Between a worm gearbox and the frame plate of a tracked mower, one part must set the distance and also support the drive shaft near its sprocket. Take the gearbox's mounting face as datum: it has an 80 mm spigot 2.5 mm high and four M8 threads on a 95 mm circle. The 8 mm frame plate starts at 23 mm, with a 75.5 mm bore and matching 9 mm holes. A 35 × 62 × 14 bearing sits on the shaft from 44 to 58 mm and carries 4.0 kN radially; the gearbox alone fixes the shaft endwise. The sprocket's hub begins at 63 mm. The part also passes on 240 N m of reaction torque, outdoors, and 400 are needed a year.

Two jobs meet here, so I make one turned piece with a flange for the distance and a nose for the bearing. Nose and bearing seat are cut in one chucking, which keeps them concentric. The shaft, though, needs the seat true to the recess for the gearbox spigot, and that opens at the other end. So the recess is bored in a second chucking, with the nose held in soft jaws that are bored to its size.

The flange is 116 mm across and 23 mm thick, with 6 mm of metal outside the four 9 mm screw holes. A recess 4 mm deep centres it on the gearbox spigot. The nose is 75 mm in diameter, passes through the plate and ends at 59 mm, 4 mm short of the sprocket.

The bearing seat runs from 43 to 59 mm, longer than the bearing, because the gearbox already locates the shaft and a second stop would fight it. The wall round the seat is 6.5 mm. Where it leaves the flange, the nose sees 4,040 × 28 / 28,500 = 4 MPa, so aluminium 6061-T6 is ample and saves weight over steel.

The model, in FreeCAD:

```python
"""Gearbox spacer."""

import math
import FreeCAD as App
import Part
from FreeCAD import Vector

CLEAR = {3: 3.4, 4: 4.5, 5: 5.5, 6: 6.6, 8: 9, 10: 11, 12: 13.5, 16: 17.5}  # clearance holes
LEAD_IN = 0.5
TRACK_Y = 500
SEAT_FIT = 0.02
SPROCKET_HUB_W = 48
SHAFT_FLANGE_T = 5
BEARING_6007 = (35, 62, 14, 43.7)
GEARBOX_Y = 360
GEARBOX_W = 106
GEARBOX_HUB_W = 112
GEARBOX_SPIGOT = 80
GEARBOX_PCD = 95
GEARBOX_SPACER_D, PLATE_SPIGOT = 116, 75
BEAM_W = 112
UPRIGHT_T = 8
UPRIGHT_Y = TRACK_Y - BEAM_W / 2 - UPRIGHT_T  # inner face


def polar(r, degrees):
    return r * math.cos(math.radians(degrees)), r * math.sin(math.radians(degrees))


def section(profile):
    """Half the section of a round piece, from (radius, z) points."""
    points = [Vector(r, 0, z) for r, z in profile]
    return Part.Face(Part.makePolygon(points + points[:1]))


def bolt_circle(d, count=4):
    return [polar(d / 2, (k + 0.5) * 360 / count) for k in range(count)]


SHAFT_COLLAR = (GEARBOX_HUB_W / 2, TRACK_Y - GEARBOX_Y - SPROCKET_HUB_W / 2)
SHAFT_BEARING = SHAFT_COLLAR[1] - SHAFT_FLANGE_T - BEARING_6007[2]  # its inner face
GEARBOX_SPACER_L = UPRIGHT_Y - GEARBOX_Y - GEARBOX_W / 2
NOSE_L = SHAFT_BEARING + BEARING_6007[2] + 1 - GEARBOX_W / 2  # the spacer's nose passes the drive plate and carries the bearing
NOSE_SEAT_R, NOSE_SEAT_Z, NOSE_BORE = (BEARING_6007[1] - SEAT_FIT) / 2, NOSE_L - BEARING_6007[2] - 2, 56  # deeper than the bearing, as the gearbox locates the shaft
GEARBOX_SPACER_INSIDE = [(GEARBOX_SPIGOT / 2 + LEAD_IN, 0), (GEARBOX_SPIGOT / 2 + 0.02, LEAD_IN), (GEARBOX_SPIGOT / 2 + 0.02, 4), (NOSE_BORE / 2, 4),
                         (NOSE_BORE / 2, NOSE_SEAT_Z), (NOSE_SEAT_R, NOSE_SEAT_Z), (NOSE_SEAT_R, NOSE_L - LEAD_IN), (NOSE_SEAT_R + LEAD_IN, NOSE_L)]
GEARBOX_SPACER_OUTSIDE = [(GEARBOX_SPACER_D / 2, 0), (GEARBOX_SPACER_D / 2, GEARBOX_SPACER_L), (PLATE_SPIGOT / 2, GEARBOX_SPACER_L),
                          (PLATE_SPIGOT / 2, NOSE_L - 1), (PLATE_SPIGOT / 2 - 1, NOSE_L)]

spacer = section(GEARBOX_SPACER_INSIDE + GEARBOX_SPACER_OUTSIDE[::-1]).revolve(Vector(0, 0, 0), Vector(0, 0, 1), 360)
holes = [Part.makeCylinder(CLEAR[8] / 2, GEARBOX_SPACER_L + 2, Vector(x, y, -1)) for x, y in bolt_circle(GEARBOX_PCD)]

result = spacer.cut(holes)
Part.show(result)
```
